At the top of a shock absorber, a cast aluminium spring seat is clamped to the rod through this part. The datum is the rod's shoulder.

- Rod: a 10 mm stud above a shoulder 13.4 mm across. The thread clamps with about 20 kN.
- Seat: the underside of its hub lies 11 mm above the shoulder, round a hole that opens to 11.7 mm. Eight 3 mm drain holes pass through the hub on a 28 mm circle and must stay open.
- The hub is the floor of a cup, 37.8 mm across at the floor with a 3 mm corner radius, and 39 mm at the mouth, 2 mm below the shoulder.
- From below, a foam stop 37 mm across presses on this part with up to 4.4 kN.
- Salt water reaches it.
- 200,000 a year.

The rod's shoulder is too small for aluminium. Only 33 mm² would touch the hub, and 20 kN would crush it at about 600 MPa. So the washer spreads the clamp: a boss 20 mm across bears on 207 mm² of the hub, at 97 MPa.

On the shoulder's side there are only 59 mm² round the 10.2 mm bore, or 337 MPa, above the yield of mild steel. I therefore use 23MnB4 bolt steel, hardened to 32 HRC.

The foam needs a full face, so the lower 5 mm are a flange 37 mm across. It overhangs the boss by 8.5 mm and sees only about 64 MPa at 4.4 kN. The boss adds the other 6 mm of height. It leaves the drain holes open, and water runs out past the flange through a gap of at least 0.6 mm.

A flange with a boss and no undercut is a natural cold-headed shape. Zinc goes on last.

CAD program (FreeCAD, mm):

```python
"""Seat washer."""

import FreeCAD as App
import Part
from FreeCAD import Vector

SEAT_WASHER_D, SEAT_WASHER_BORE, SEAT_WASHER_T = 37, 10.2, 5  # hardened; it floors the cup and bears the bump stop
SEAT_BOSS_D, SEAT_BOSS_H = 20, 6

washer = Part.makeCylinder(SEAT_WASHER_D / 2, SEAT_WASHER_T)
boss = Part.makeCylinder(SEAT_BOSS_D / 2, SEAT_BOSS_H, Vector(0, 0, SEAT_WASHER_T))
bore = Part.makeCylinder(SEAT_WASHER_BORE / 2, SEAT_WASHER_T + SEAT_BOSS_H + 2, Vector(0, 0, -1))

result = washer.fuse(boss).cut(bore).removeSplitter()
Part.show(result)
```
